The wall of a heat-pipe column holds water vapour in and gives its heat to soldered fins. From its lower end at 0, it stands in a round seat 25.2 mm across and 1 mm deep; fin collars of 25.1 mm bore surround it from 19.6 to 80.7 mm; and at 83 mm it ends flush with a dished lid, 23.1 mm across, whose straight rim is 3.5 mm high above a rounded knee of 3.2 mm radius and needs 0.1 mm a side for braze. A porous lining 0.6 mm thick is pushed in from the top and must leave at least 18 mm open, the pressure inside reaches 12 bar, a hand may push the top sideways with 150 N, and all 50,000 a year pass a furnace at 900 °C in gas containing hydrogen.

Drawn tube, 25 x 1.2 mm, already has the diameter that the collars want, with 0.05 mm a side for solder. It is sawn to 83 mm and faced. The furnace gas calls for oxygen-free copper.

Pressure asks little: 1.2 x 22.6 / 2.4 = 11 MPa. The side push gives 150 x 82 / 510 = 24 MPa just above the seat, bearable for annealed copper.

The mouth settles the wall. It is bored to 23.3 mm for the lid, 3.8 mm deep, and then narrows to the 22.6 mm bore at 20° to the axis. This shoulder stops the lid's knee and leads the lining in. Tube with a 0.8 mm wall would have a 23.4 mm bore, wider than the mouth, and so no shoulder at all.

Below it the bore is straight, and with the lining in place 21.4 mm stays open. The outer rim is rounded by 0.6 mm.

The part in build123d (millimetres):

```python
"""Column shell."""

from math import radians, tan
from build123d import *

GAP = 0.1  # a side, for the braze round the lid
COLUMN_D, HEIGHT = 25, 85
RIM_R = 0.6
FLOOR_T = 2
SHELL_WALL = 1.2
SHOULDER_ANGLE = 20  # leads the wick in and seats the end cap's knee
PLUG_D, CAP_T = 21.5, 0.8
CAP_RIM = 3.5
CAP_R = 2.4
SHELL_L = HEIGHT - FLOOR_T
BORE_D = COLUMN_D - 2 * SHELL_WALL
CAP_D = PLUG_D + 2 * CAP_T
MOUTH_D = CAP_D + 2 * GAP
MOUTH_DEPTH = CAP_RIM + (CAP_R + CAP_T) * tan(radians(SHOULDER_ANGLE) / 2) - GAP / tan(radians(SHOULDER_ANGLE))
SHOULDER_L = (MOUTH_D - BORE_D) / 2 / tan(radians(SHOULDER_ANGLE))
UPRIGHT = (Align.CENTER, Align.CENTER, Align.MIN)

with BuildPart() as shell:
    Cylinder(COLUMN_D / 2, SHELL_L, align=UPRIGHT)
    fillet(shell.edges().sort_by(Axis.Z)[-1], RIM_R)
    with Locations((0, 0, SHELL_L)):
        CounterBoreHole(BORE_D / 2, MOUTH_D / 2, MOUTH_DEPTH)
    with Locations((0, 0, SHELL_L - MOUTH_DEPTH - SHOULDER_L)):
        Cone(BORE_D / 2, MOUTH_D / 2, SHOULDER_L, align=UPRIGHT, mode=Mode.SUBTRACT)

result = shell.part
```
